- Encloses a small stirrer gear motor between two flat plates, so that it can neither turn nor slide. Four pieces share this job.
- Motor: 12 wide, 10 thick, 24 long, standing on its gearbox face at z 355. The plates are 10 apart and touch its flat sides.
- A 4 mm boss and 3 mm shaft leave downwards. Two solder tags with leads leave upwards, 3.8 either side of the axis.
- M3 screws cross both plates at 11 either side of the axis, z 362 and 382.
- The shaft coupling turns below, up to z 351.
- Peak torque 0.024 N·m.
- 200 pieces a year, for pupils to assemble.

Two layers of 5 mm acrylic make up the 10 mm between the plates. Each layer has a left and a right half, and turning a flat piece over makes one into the other. One laser-cut outline therefore serves all four places, and a pupil cannot mix them up.

Each piece is a shallow C round half the motor. Its pocket is 6.125 mm from the axis, which leaves 0.125 mm beside the motor. Peak torque becomes a couple of 0.024 / 0.012 = 2 N across the motor's width.

A lip below the gearbox carries the motor. Opposite lips stay 6 mm apart, so the 4 mm boss passes. Above, the gap is 9.6 mm: the tags clear it, and the sheet still laps 1.1 mm each side over the motor's can, which is 11.8 across, and stops it rising.

The piece ends at z 352, 1 mm above the coupling. Its two 3.4 mm holes leave 3.2 mm of sheet to the pocket.

The part in CadQuery (millimetres):

```python
"""Motor saddle. Four of them, face to face in two layers, shut the motor in; the shaft and the leads pass between them. x = 0 is the motor's axis; y is the height that the brief calls z, and the sheet's thickness runs along the program's z."""

import cadquery as cq

THIN = 5
PLAY = 0.25
M3_HOLE = 3.4
VESSEL_Y = 120
N20_W = 12
N20_L = 24
N20_Z = 355
CLAMP_HALF = 18
MOUNT_Z = 352
SPACER_TOP = 390
SADDLE_GAP = 6
LEAD_GAP = 9.6
CLAMP_SCREWS = [(VESSEL_Y + dy, z) for z in (362, 382) for dy in (-11, 11)]


def rect(x0, x1, y0, y1):
    return (
        cq.Workplane("XY")
        .center((x0 + x1) / 2, (y0 + y1) / 2)
        .rect(x1 - x0, y1 - y0)
        .extrude(THIN)
    )


def slot(x0, x1, y0, y1):
    """The pocket for a motor of these sizes, with half of PLAY on each side."""
    return rect(x0 - PLAY / 2, x1 + PLAY / 2, y0 - PLAY / 2, y1 + PLAY / 2)


def holes(points, d):
    return cq.Workplane("XY").pushPoints(points).circle(d / 2).extrude(THIN)


result = (
    rect(SADDLE_GAP / 2, CLAMP_HALF, MOUNT_Z, SPACER_TOP)
    .edges("|Z")
    .fillet(1)
    .cut(slot(-N20_W / 2, N20_W / 2, N20_Z, N20_Z + N20_L))
    .cut(rect(0, LEAD_GAP / 2, N20_Z, SPACER_TOP))
    .cut(holes([(y - VESSEL_Y, z) for y, z in CLAMP_SCREWS if y > VESSEL_Y], M3_HOLE))
)
```
